In a drone motor that turns at up to 5,100 rpm, two 698 bearings (8 x 19 x 6 mm, inner rings 11.5 mm outside) sit against shoulders 16 mm apart in an aluminium base, with a 16 mm bore between them. We need the part that keeps their inner rings apart when an end screw draws the shaft tight. It goes in loose after the lower bearing, the upper bearing then covers it, and the 8 mm shaft, chamfered 0.3 mm at its end, comes down blind from above and must find its way through. The motor is open to rain and spray, and we need 1,000 a year.

Length is the one size that counts. It must equal the 16 mm between the shoulders, or the end screw loads the balls sideways. I turn it from 303 stainless, which stands the wet, and finish it to length from the second end.

The sleeve is 11 mm outside, so it bears on the 11.5 mm inner rings and stays off the seals. Its bore is 8.2 mm, an easy pass for the shaft.

A plain sleeve could slide 2.5 mm off centre in the 16 mm bore and block the shaft. A 15.6 mm collar, 3 mm long, holds it within 0.2 mm, and a 0.4 mm chamfer at the top of the bore catches the shaft's end. Once the shaft is in, it centres the sleeve within 0.1 mm, so the collar turns without touching the base. The collar stops 2 mm short of the upper bearing.

The part in CadQuery (millimetres):

```python
"""Bearing spacer. As long as its base's shoulders are apart. Its collar centres it in the base, so that the shaft finds its bore."""

import cadquery as cq

BEARING, BEARING_Z = (8, 19, 6), (2, 24)  # 698
SPACER_D = 11

SPACER_L = BEARING_Z[1] - BEARING_Z[0] - BEARING[2]
SPACER_COLLAR = (BEARING[1] - 3.4, 3)

collar = (
    cq.Workplane("XY", origin=(0, 0, SPACER_L - 2 - SPACER_COLLAR[1]))
    .circle(SPACER_COLLAR[0] / 2)
    .extrude(SPACER_COLLAR[1])
)

spacer = (
    cq.Workplane("XY")
    .circle(SPACER_D / 2)
    .extrude(SPACER_L)
    .union(collar)
    .faces(">Z")
    .workplane()
    .hole(BEARING[0] + 0.2)
    .faces(">Z")
    .edges(cq.selectors.RadiusNthSelector(0))
    .chamfer(0.4)
)

result = spacer
```
